- **Job:** hold a limp finger against the cloth back of a powered glove, so that when a bellows on that back lengthens, the finger curls. Used on index, middle and ring fingers.
- **Datum:** the bellows' end fitting near the fingertip. Distances run rearward along the underside of the back.
- **Finger:** 16 to 19 mm wide; end joint at 10 mm, middle joint at 40 mm. At rest it bends 16° at 9 mm, 12° at 26 mm and 18° at 43 mm.
- **Back:** 23 mm wide where the stall is sewn on, with a round end 16 mm ahead of the datum. Seams need 4 mm at each side. Its two panels meet over the middle joint on a strip of cloth 12 mm wide and 2 mm thick, which lies under them from 28 to 68 mm, inside the stall.
- **Load:** the bellows pushes with 12.7 N. If the finger resists, the stall's mouth may creep forward by 14 mm and must still lie behind the middle joint.
- **Use:** daily, against the skin, without pressing into the palm.
- **Quantity:** 90,000 a year.

The stall must grip fingers of different widths without a fastener, so it is 1.5 mm stretch cloth, shaped over a finger-shaped pad and trimmed. Its form follows the resting curl, so it doesn't fight a relaxed finger.

It is one open-topped sleeve, because the back closes its upper side. The rims turn outward and lie 4 mm wide on the back, all round the tip, so one flat seam holds it. That leaves 15 mm inside, narrower than the finger, and the cloth grips by stretching. The belly is rounded and gets shallower toward the tip.

The rims run about 91 mm, from 75 mm behind the datum to the end of the back. On the palm side the mouth is cut back to 63 mm, which keeps cloth out of the palm. That is 23 mm behind the middle joint, so 14 mm of creep still leaves the joint inside.

CAD program (FreeCAD, mm):

```python
"""Finger stall. One sleeve of stretch cloth from the digit's root to its tip, seen from under the cap, which is the bellows' end fitting. Its mouth is cut back on the palm side.
The origin lies under the cap on the back's upper face, 2 above the rims; Y points to the fingertip, and Z out of the back of the finger.
Collars are the places where the bellows is held on the back, counted from 0 at its wrist end to 7 at the cap."""

import math
import FreeCAD as App
import Part
from FreeCAD import Vector

COLLAR = 6
FOLD_PITCH = 3.1
CURVES = {  # folds and curl of each length
    "Knuckle bellows": ((5, 0), (5, 0), (5, 16), (5, 0)),
    "Joint bellows": ((5, 18), (4, 12)),
    "Tip bellows": ((5, 16),),
}
CURL = [length for lengths in CURVES.values() for length in lengths]
LAST = len(CURL)
SEAT = 10
CLOTH = 2
STALL_CLOTH = 1.5
FINGER_WIDTH = 23
BELLY_R, SEAM_LAND = 8.5, 4  # a stall's rims are turned out, and lie this wide on the back; the seam runs along them
RIDGE_R, TIP_BEYOND = 15, 16  # the cloth ends this far beyond the cap's collar
RIMS = (3, -2)  # where its rims begin, as (collar, distance ahead of it)
BELLY = (4, -8)  # the spot at root depth at whose height its mouth is trimmed
DEPTHS = (18.5, 18, 11.5)  # its depth at the root, midway and at the tip


def along(curve):
    """The frame at the end of an actuator of these lengths."""
    frame = App.Placement()
    for folds, bend in curve:
        ribbed = folds * FOLD_PITCH
        half = bend / 2
        chord = ribbed * math.sin(math.radians(half)) / math.radians(half) if half else ribbed
        turn = App.Rotation(Vector(1, 0, 0), -half)
        frame = (
            frame
            * App.Placement(Vector(0, COLLAR / 2, 0), turn)
            * App.Placement(Vector(0, chord, 0), turn)
            * App.Placement(Vector(0, COLLAR / 2, 0), App.Rotation())
        )
    return frame


def under(k, ahead, down=0):
    """The point that lies ahead of collar k and down from its sole, as seen from the side and from the sole of the last collar."""
    frame = along(CURL).inverse() * along(CURL[:k])
    return frame.multVec(Vector(0, ahead, -SEAT - down)) + Vector(0, 0, SEAT)


def cloth_line(stations):
    """The corners of a line along a digit, seen from under its last station. A station is (collar, distance ahead of it, depth under its sole), and the line has a ridge wherever the digit curls between two of them."""
    spots = [under(*station) for station in stations]
    ways = [under(k, ahead + 1, down) - spot for (k, ahead, down), spot in zip(stations, spots)]
    corners = [spots[0]]
    for a, b, way_a, way_b in zip(spots, spots[1:], ways, ways[1:]):
        across = way_a.cross(way_b).x
        if abs(across) > 1e-6:
            corners.append(a + way_a * ((b - a).cross(way_b).x / across))
    return corners + [spots[-1]]


def rounded_line(corners, radius):
    """The edges of a line through these corners, with its ridges rounded."""
    edges, start = [], corners[0]
    for before, corner, after in zip(corners, corners[1:], corners[2:]):
        back = (before - corner).normalize()
        on = (after - corner).normalize()
        half = (math.pi - back.getAngle(on)) / 2
        inward = (back + on).normalize()
        p0 = corner + back * (radius * math.tan(half))
        p1 = corner + inward * (radius / math.cos(half) - radius)
        p2 = corner + on * (radius * math.tan(half))
        edges += [Part.LineSegment(start, p0).toShape(), Part.Arc(p0, p1, p2).toShape()]
        start = p2
    return edges + [Part.LineSegment(start, corners[-1]).toShape()]


def extrude_both(wire, amount):
    """A profile in the YZ plane, extruded this far each way."""
    face = Part.Face(wire)
    face.translate(Vector(-amount, 0, 0))
    return face.extrude(Vector(2 * amount, 0, 0))


def cloth_strip():
    """Cloth that hangs under the line of the rims, wider than the digit."""
    upper, lower = stall_line(CLOTH), stall_line(CLOTH + STALL_CLOTH)
    edges = rounded_line(upper, RIDGE_R - CLOTH)
    edges.append(Part.LineSegment(upper[-1], lower[-1]).toShape())
    edges += reversed(rounded_line(lower, RIDGE_R - CLOTH - STALL_CLOTH))
    edges.append(Part.LineSegment(lower[0], upper[0]).toShape())
    return extrude_both(Part.Wire(edges), FINGER_WIDTH)


def fingertip(width, start, inset=0):
    """The round end of a digit's cloth, seen from above its cap, as a tall block."""
    r, y, z = width / 2 - inset, TIP_BEYOND - width / 2, -10 * SEAT
    sides = Part.makePolygon([Vector(r, y, z), Vector(r, start, z), Vector(-r, start, z), Vector(-r, y, z)])
    tip = Part.Arc(Vector(-r, y, z), Vector(0, y + r, z), Vector(r, y, z)).toShape()
    return Part.Face(Part.Wire(sides.Edges + [tip])).extrude(Vector(0, 0, 20 * SEAT))


def stall_line(down=CLOTH):
    """The line of a stall's rims, carried on past both its ends."""
    first, rear = RIMS
    return cloth_line([(first, rear - 20, down), *((k, 0, down) for k in range(first + 1, LAST)), (LAST, TIP_BEYOND + 4, down)])


def stall_body(inset=0):
    """A stall as a solid, up to the middle of its rims; inset gives the finger in it."""
    first, rear = RIMS
    top, rim = stall_line(CLOTH + STALL_CLOTH / 2 - inset), SEAM_LAND - STALL_CLOTH
    stations = (first, rear - 20), (5, 0), (LAST, TIP_BEYOND + 4)
    belly = [under(*station, CLOTH + depth - inset) for station, depth in zip(stations, DEPTHS)]
    outline = Part.makePolygon([belly[0], *top, belly[-1]])
    body = extrude_both(Part.Wire(outline.Edges + [Part.Arc(*belly).toShape()]), FINGER_WIDTH)
    body = body.common(fingertip(FINGER_WIDTH, top[0].y - 10, rim + inset))
    underside = max((f for f in body.Faces if isinstance(f.Surface, Part.Cylinder)), key=lambda f: f.Area)
    edges = sorted(underside.Edges, key=lambda e: e.CenterOfMass.y)[1:]
    return body.makeFillet(min(BELLY_R, FINGER_WIDTH / 2 - rim - 1) - inset, edges)


rear, low = under(*RIMS, CLOTH).y, under(*BELLY, CLOTH + DEPTHS[0]).z
part = cloth_strip().common(fingertip(FINGER_WIDTH, rear - 1))
part = part.fuse(stall_body())
part = part.cut(stall_body(STALL_CLOTH))
part = part.common(Part.makeBox(2 * FINGER_WIDTH, TIP_BEYOND + 1 - rear, -low, Vector(-FINGER_WIDTH, rear, low)))

result = part.removeSplitter()
Part.show(result)
```
